- Closes the back of a robot's right hand over a controller and five drives, four for the fingers and one that swings the thumb, and holds the drives down.
- Datum: the palm's flat seat, on the middle line, at the step where the seat begins near the wrist.
- The seat runs 68 mm toward the fingers. The palm is about 35 mm to either side at the step and 43 mm at the end; at the step its back stands 15 mm above the seat.
- Palm holes, 8 mm deep, for thread-forming 2.9 x 9.5 mm screws: 30 mm from the step, 24 mm toward the thumb and 22 mm away from it.
- A 3.5 mm cable enters at the step, 3 mm off the middle away from the thumb, centred 1.8 mm above the seat. It ends at the controller, 21 to 35 mm from the step and flush with the seat.
- The thumb's base needs a clear radius of 25 mm about a line 42 mm toward the thumb and 21 mm below the seat, over the first 26 mm.
- Load: at stall each finger drive pushes up with 86 N at the finger end, and the thumb's drive with 54 N on the thumb's side, 10 mm from the step.
- 20 a year, white.

At stall the four finger drives lift the finger end with 4 × 86 = 344 N. The plate levers about its edge at the step, so each of the two screws sees 344 × 68 / 30 / 2 = 390 N. The thumb's drive adds about 54 × 10 / 30 = 18 N to the screw on its side, which makes 408 N. Of the 6.5 mm of screw in the palm, about 2.6 mm is its point. Over the other 3.9 mm of thread that shears the palm's nylon with 408 / (π × 2.9 × 3.9) = 11.5 N/mm². Pull-out is still to be tested.

The plate is a solid piece of sintered PA12, flat below and shaped above to carry on the palm's curve, up to about 15 mm thick. No mould is needed, and it is painted white. A 0.3 mm gap at the step makes the seam.

Each screw sits in a 6.5 mm counterbore over a 3 mm floor, so its head is sunk. A 6 mm channel takes the cable from the step to the controller. On the thumb's side the underside is hollowed to the 25 mm radius, up to 4 mm deep, to keep the thumb's room clear.

The model, in build123d:

```python
"""Back plate right.

The origin is the wrist's centre; the brief's datum lies at x = 0, y = 7.24, z = -34.
The fingers point to -z, the back of the hand faces +y, and the thumb is on the -x side.
"""

import math
from bisect import bisect
from functools import cache
from itertools import accumulate
from build123d import *

X, Y, Z = Vector(1, 0, 0), Vector(0, 1, 0), Vector(0, 0, 1)


def facing(origin, z_dir, x_dir=None):
    """A frame at origin whose z points along z_dir."""
    return Plane(origin, x_dir or (Y if abs(Vector(z_dir).X) > 0.9 else X), z_dir).location


CLEARANCE = {2: 2.4, 2.5: 2.9, 3: 3.4, 4: 4.5, 5: 5.5, 6: 6.6, 8: 9}
COUNTERBORE = {2: 4.4, 2.5: 5.2, 3: 6.5, 4: 8, 5: 9.5, 6: 11, 8: 15}
SEAM = 0.6
BOSS_FLOOR = 3
FAR = 400  # past any piece
PALM_ROWS = ((-102, 43, -14, 16, 4.5), (-75, 42, -18, 21, 4.2), (-48, 39, -21, 22, 3.6), (-25, 32, -22, 22, 3))
FINGER_HALF = 7.5
KNUCKLE = 7
SOCKET_PLAY = 0.12
DRIVE_LENGTH = 40
FINGERS = {"index": (29.5, -114, 5), "middle": (10, -116, 1), "ring": (-10, -114, -3), "little": (-29.5, -111, -7)}  # x toward the thumb, z, splay
THUMB_ROOT = (30, -44)
BACK_PLATE_Y = KNUCKLE + 2 * SOCKET_PLAY
BACK_PLATE_TOP = -34
HAND_CABLE_Y = 9
BACK_PLATE_HOLES = [facing((x, BACK_PLATE_Y, -64), Y) for x in (-24, 22)]
HAND_BOARD_Z = -62
SKETCH_PLANES = {"x": (Plane.YZ, 1), "y": (Plane.XZ, -1), "z": (Plane.XY, 1)}
CUT = Mode.SUBTRACT


def belt(*wheels):
    """The outline that a belt makes round wheels (u, v, radius), listed anticlockwise. A negative radius is an inside corner, none a sharp one."""
    wheels = [(Vector(w[0], w[1]), w[2] if len(w) > 2 else 0) for w in wheels]
    runs = []
    for (a, ra), (b, rb) in zip(wheels, wheels[1:] + wheels[:1]):
        angle = math.atan2((b - a).Y, (b - a).X) - math.acos((ra - rb) / (b - a).length)
        out = Vector(math.cos(angle), math.sin(angle))
        runs.append((a + out * ra, b + out * rb))
    edges = []
    for (start, end), (after, _), (_, radius) in zip(runs, runs[1:] + runs[:1], wheels[1:] + wheels[:1]):
        edges.append(Edge.make_line(start, end))
        if radius and (after - end).length > 1e-6:
            edges.append(Edge.make_tangent_arc(end, end - start, after))
    return Face(Wire(edges))


def outline(*corners):
    """A polygon through corners (u, v, radius of the rounding)."""
    points = [Vector(c[0], c[1]) for c in corners]
    if sum(a.cross(b).Z for a, b in zip(points, points[1:] + points[:1])) < 0:
        return outline(*corners[::-1])
    wheels = []
    for before, here, after, corner in zip(points[-1:] + points, points, points[1:] + points[:1], corners):
        back, ahead, radius = (before - here).normalized(), (after - here).normalized(), corner[2] if len(corner) > 2 else 0
        centre = here + (back + ahead).normalized() * (radius / math.sin(math.radians(back.get_angle(ahead)) / 2)) if radius else here
        wheels.append((centre.X, centre.Y, math.copysign(radius, ahead.cross(back).Z)))
    return belt(*wheels)


def panel(u0, u1, v0, v1, radius=0):
    return outline((u0, v0, radius), (u1, v0, radius), (u1, v1, radius), (u0, v1, radius))


def prism(sketch, axis, start=-FAR, end=FAR):
    """The sketch drawn out along an axis. Its (u, v) are (y, z) along x, (x, z) along y and (x, y) along z."""
    plane, way = SKETCH_PLANES[axis]
    return Solid.extrude(plane.offset(way * start).location * sketch, plane.z_dir * way * (end - start))


def rod(diameter, start, end, at=Location()):
    return Solid.make_cylinder(diameter / 2, abs(end - start), Plane(at * Pos(0, 0, min(start, end))))


def drill(places, diameter, start, end):
    add([rod(diameter, start, end, at) for at in places], mode=CUT)


def screw_holes(places, thread, thick, grip=None):
    """Clearance holes from z = 0 of each place up to thick, counterbored down to grip."""
    drill(places, CLEARANCE[thread], 0, thick)
    if grip:
        drill(places, COUNTERBORE[thread], grip, thick)


def section(z, x0, x1, y0, y1, fullness, widest):
    x, half, edges = (x0 + x1) / 2, (x1 - x0) / 2, []
    for deep in (y1 - widest, y0 - widest):
        turns = [k * math.pi / 400 for k in range(401)]
        fine = [Vector(x + half * math.copysign(abs(math.cos(t)) ** (2 / fullness), math.cos(t)),
                       widest + deep * (abs(math.sin(t)) ** (2 / fullness) if 0 < k < 400 else 0), z) for k, t in enumerate(turns)]
        run = [0, *accumulate((b - a).length for a, b in zip(fine, fine[1:]))]
        spots = [(bisect(run, s := run[-1] * k / 12) - 1, s) for k in range(1, 12)]
        points = [fine[0], *(fine[i] + (fine[i + 1] - fine[i]) * ((s - run[i]) / (run[i + 1] - run[i])) for i, s in spots), fine[-1]]
        ways = [Y * math.copysign(run[-1] / 12, way * deep) for way in (1, -1)]
        edges.append(Edge.make_spline(points, ways, parameters=list(range(13)), scale=False))
    return Wire(edges)


def closing_rows(row, depth, how, widest):
    """Rows that close an end over depth: as a "dome", or as a barrel about x whose ends draw in by the share how."""
    z, x0, x1, y0, y1, fullness = row
    x, rows = (x0 + x1) / 2, []
    for f in (0.12, 0.2, 0.3, 0.4, 0.5, 0.6, 0.7, 0.8, 0.87, 0.93, 0.97, 0.99, 1):
        fx = f if how == "dome" else 1 - how * (1 - f) ** 2
        rows.append((z + depth * (1 - math.sqrt(1 - f * f)), x + (x0 - x) * fx, x + (x1 - x) * fx, widest + (y0 - widest) * f, widest + (y1 - widest) * f, fullness))
    return rows


def even_rows(rows):
    """Rows at even steps, on curves that pass through the given ones and never overshoot them."""
    steps = [math.hypot(b[0] - a[0], max(abs(v - u) for u, v in zip(a[1:5], b[1:5]))) for a, b in zip(rows, rows[1:])]
    rates = [[(v - u) / h for u, v in zip(a, b)] for a, b, h in zip(rows, rows[1:], steps)]
    slopes = [rates[0], *([2 * p * q / (p + q) if p * q > 0 else 0 for p, q in zip(a, b)] for a, b in zip(rates, rates[1:])), rates[-1]]
    out, count = [], min(max(round(sum(steps) / 15), 16), 40)
    for i in range(count):
        s, k = i * sum(steps) / (count - 1), 0
        while k < len(steps) - 1 and s > steps[k]:
            s, k = s - steps[k], k + 1
        t, h = s / steps[k], steps[k]
        out.append([(1 + 2 * t) * (1 - t) ** 2 * a + t * (1 - t) ** 2 * h * p + t * t * (3 - 2 * t) * b + t * t * (t - 1) * h * q
                    for a, b, p, q in zip(rows[k], rows[k + 1], slopes[k], slopes[k + 1])])
    return out


@cache
def skin(rows, wall=0.0, top=None, widest=0):
    """The solid through the rows, or what lies wall inside it (outside, if negative).
    top: None leaves it open, "flat" shuts it, (depth, how) rounds it off. The bottom is open."""
    if top not in (None, "flat"):
        rows = [*rows[:-1], *closing_rows(rows[-1], -top[0], top[1], widest)[::-1]]
    rows, inner = even_rows(rows), []
    for k, row in enumerate(rows):
        a, b = rows[max(k - 1, 0)], rows[min(k + 1, len(rows) - 1)]
        leans = [math.atan2((b[i] - a[i]) * (1 if i % 2 else -1), b[0] - a[0]) for i in range(1, 5)]
        steep = max(leans, key=abs)
        sink = wall * math.sin(steep)
        inset = [(wall - sink * math.sin(lean)) / math.cos(lean) for lean in leans]
        inner.append([row[0] - sink, *(row[i] + inset[i - 1] * (1 if i % 2 else -1) for i in range(1, 5)), row[5]])
    inner[0][0] = rows[0][0] - wall / 2
    inner[-1][0] = rows[-1][0] + (wall / 2 if top is None else -wall)
    return Solid.make_loft([section(*row, widest) for row in inner])


def mirror_rows(*rows):
    """Rows (z, half width, y0, y1, fullness) of a body that is alike on both sides."""
    return tuple((z, -half, half, *rest) for z, half, *rest in rows)


def cover_holes(places):
    screw_holes(places, 3, FAR, BOSS_FLOOR)


def knuckle_frames(side):
    return {name: Pos(side * x, 0, z) * Rot(0, -side * splay, 0) for name, (x, z, splay) in FINGERS.items()}


def thumb_swing_frame(side):
    """The frame of the drive that swings the thumb; z points inward, across the hand."""
    return facing((side * THUMB_ROOT[0], 0, THUMB_ROOT[1]), X * -side, Z * side)


def drive_room(at):
    return prism(panel(-FINGER_HALF - SOCKET_PLAY, FINGER_HALF + SOCKET_PLAY, -KNUCKLE, BACK_PLATE_Y), "z", -2 * KNUCKLE, DRIVE_LENGTH + 0.2).moved(at)


def hand_body(side):
    """Palm and back plate as one, with the rooms for the drives and for the swinging thumb."""
    frames = [*knuckle_frames(side).values(), thumb_swing_frame(side)]
    return skin(mirror_rows(*PALM_ROWS)).cut(*(drive_room(at) for at in frames), rod(50, -16, 13, Pos(side * (THUMB_ROOT[0] + 12), -14, THUMB_ROOT[1]))), frames


def back_plate_room(gap=0.0):
    return prism(panel(BACK_PLATE_Y, FAR, -FAR, BACK_PLATE_TOP - gap), "x")


side = -1

with BuildPart() as plate:
    add(hand_body(side)[0] & back_plate_room(SEAM / 2))
    drill([Pos(-side * 3, HAND_CABLE_Y, 0)], 6, HAND_BOARD_Z, 0)
    cover_holes(BACK_PLATE_HOLES)

result = plate.part
```
